Two of the wrist motors each drive a 67-tooth, module 2.5 spur wheel, 135 mm from the motor's axis. We want one gear for both, 120 a year.

Measured from the motor's face, one wheel's teeth lie from 18 to 36 mm and the other's from 43.5 to 59.5. The motor shaft is 22 mm, 58 long, with a 6 mm key from 32 to 56. Each motor goes in with its gear already on, through a 110 mm bore.

Torque peaks at 25 N m and speed at 4,000 rpm, in grease. The encoder sits on the back of the same shaft and mustn't be hammered or pressed on.

The centre distance gives the teeth: 2 × 135 / 2.5 − 67 = 41. The tips then measure 107.5 mm and pass the 110 mm bore with the motor.

One gear reaches both wheels because it can be turned round. It is 40 mm long, with an 18 mm toothed rim at one end and a 40 mm hub behind. With its outer end level with the shaft's end, the teeth lie at 18 to 36 mm one way round and at 40 to 58 the other. The second position overlaps its wheel by 14.5 mm. There 25 N m makes 490 N at the teeth, or about 35 MPa at their roots.

The bore is 0.04 mm over the shaft, so the gear slides on in retaining compound and nothing is pressed against the encoder. The keyway runs right through to suit both positions.

At 21 m/s the flanks need to be hard. The gear is hobbed from 16MnCr5, case-hardened, ground in the bore and lapped with its mate.

The model, in build123d:

```python
"""Motor gear. Z runs from its toothed end to its hub's end; z = 0 lies 18 mm from the motor's face one way round, and 58 mm the other, with z toward the motor."""

import math
from collections import namedtuple
from build123d import *

def up(z, x=0, y=0):
    return Plane((x, y, z), (1, 0, 0), (0, 0, 1))


def cos(degrees):
    return math.cos(math.radians(degrees))


def tan(degrees):
    return math.tan(math.radians(degrees))


def oblong(x0, x1, y0, y1, r=0):
    return [(x0, y0, r), (x1, y0, r), (x1, y1, r), (x0, y1, r)]


Gear = namedtuple("Gear", "module teeth width bore hub length key press", defaults=(0,))
KEY_DEPTH = {5: (3, 2.3), 6: (3.5, 2.8), 8: (4, 3.3), 10: (5, 3.3)}  # DIN 6885: in the shaft, in the hub
LEAD_IN = 0.5
BONDED = 0.04
MOTOR_GEAR = Gear(2.5, 41, 18, 22, 40, 40, 6, -BONDED)  # passes through its motor's pilot bore
BACKLASH = 0.06


def rod(*steps, edge=LEAD_IN):
    """The outside of a turned piece from steps (diameter, from z, to z), both ends chamfered."""
    line = [(d / 2, z) for d, *ends in steps for z in ends]
    (r0, z0), (r1, z1) = line[0], line[-1]
    return [(r0 - edge, z0), (r0, z0 + abs(edge)), *line[1:-1], (r1, z1 - abs(edge)), (r1 - edge, z1)]


def bored(*steps, edge=LEAD_IN):
    return rod(*steps, edge=-edge)


def trace(corners, inset=0, closed=True):
    """Lines and arcs through corners (x, y, radius), moved to their left by inset."""
    points, edges, ends = [Vector(c[0], c[1]) for c in corners], [], []
    for k, (point, corner) in enumerate(zip(points, corners)):
        before, after = point - points[k - 1], points[(k + 1) % len(points)] - point
        if not closed:
            before, after = after if k == 0 else before, before if k == len(points) - 1 else after
        before, after = before.normalized(), after.normalized()
        turn = math.atan2(before.cross(after).Z, before.dot(after))
        point = point + Vector(-before.Y - after.Y, before.X + after.X) * inset / (1 + before.dot(after))
        radius = max(corner[2] - math.copysign(1, turn) * inset, 0.5) if len(corner) > 2 and corner[2] else 0
        reach = radius * math.tan(abs(turn) / 2)
        ends.append((point - before * reach, point + after * reach, before))
    for k, (start, end, way) in enumerate(ends):
        if (end - start).length > 1e-6:
            edges.append(Edge.make_tangent_arc(start, way, end))
        following = ends[(k + 1) % len(ends)][0]
        if (closed or k < len(ends) - 1) and (following - end).length > 1e-6:
            edges.append(Edge.make_line(end, following))
    return edges


def outline(corners, inset=0):
    """A sketch of a polygon with rounded corners, drawn in by inset."""
    area = sum(a[0] * b[1] - a[1] * b[0] for a, b in zip(corners, [*corners[1:], corners[0]]))
    return Face(Wire(trace(corners if area > 0 else corners[::-1], inset)))


def prism(plane, sketch, height, mode=Mode.ADD):
    extrude(plane * sketch, abs(height), plane.z_dir * math.copysign(1, height), mode=mode)


def spun(corners, plane=Plane.XY, mode=Mode.ADD, inset=0):
    """Revolves a section (radius, height) about the plane's normal."""
    revolve(plane * (Plane.XZ * outline(corners, inset)), Axis(plane.origin, plane.z_dir), mode=mode)


def flank(module, teeth, radius, play=BACKLASH):
    """Half a tooth's angle at that radius, in radians: a 20 degree involute, radial under its base circle."""
    pitch = module * teeth / 2
    pressure = math.acos(min(pitch * cos(20) / radius, 1))
    return (math.pi * module / 2 - play) / (2 * pitch) + tan(20) - math.radians(20) - math.tan(pressure) + pressure


def keyway(d, width, z0, z1):
    prism(up(z0), outline(oblong(0, d / 2 + KEY_DEPTH[width][1], -width / 2, width / 2)), z1 - z0, Mode.SUBTRACT)


def gear_blank(gear):
    tip = gear.module * (gear.teeth + 2)
    return rod((tip, 0, gear.width), (gear.hub, gear.width, gear.length)), bored((gear.bore - gear.press, 0, gear.length))


def turn(profile):
    outside, inside = profile
    spun([*outside, *(inside or [(0, outside[0][1]), (0, outside[-1][1])])[::-1]])


def point(frame, *xyz):
    return [round(v, 3) for v in (frame * Pos(*xyz)).position]


gear = MOTOR_GEAR

pitch, step = gear.module * gear.teeth / 2, 2 * math.pi / gear.teeth
radii = pitch - 1.25 * gear.module, pitch - 0.9 * gear.module, pitch, pitch + gear.module + 0.01

def point(radius, angle):
    return radius * math.cos(angle), radius * math.sin(angle)

edges = []
for k in range(gear.teeth):
    rise, fall = ([point(r, k * step + side * (flank(gear.module, gear.teeth, r) + (r == radii[0]) * 0.1 * gear.module / r)) for r in radii] for side in (-1, 1))
    following = Vector(rise[0]).rotate(Axis.Z, math.degrees(step))
    edges += [Edge.make_line(*rise[:2]), Edge.make_three_point_arc(*rise[1:]), Edge.make_line(rise[-1], fall[-1]), Edge.make_three_point_arc(*fall[:0:-1]),
              Edge.make_line(fall[1], fall[0]), Edge.make_line(fall[0], following)]
with BuildPart() as wheel:
    prism(Plane.XY, Face(Wire(edges)), gear.width)
    turn((rod((gear.hub, 1, gear.length)), None))
    spun([(0, 0), *gear_blank(gear)[1], (0, gear.length)], mode=Mode.SUBTRACT)
    keyway(gear.bore, gear.key, 0, gear.length)

result = wheel.part
```
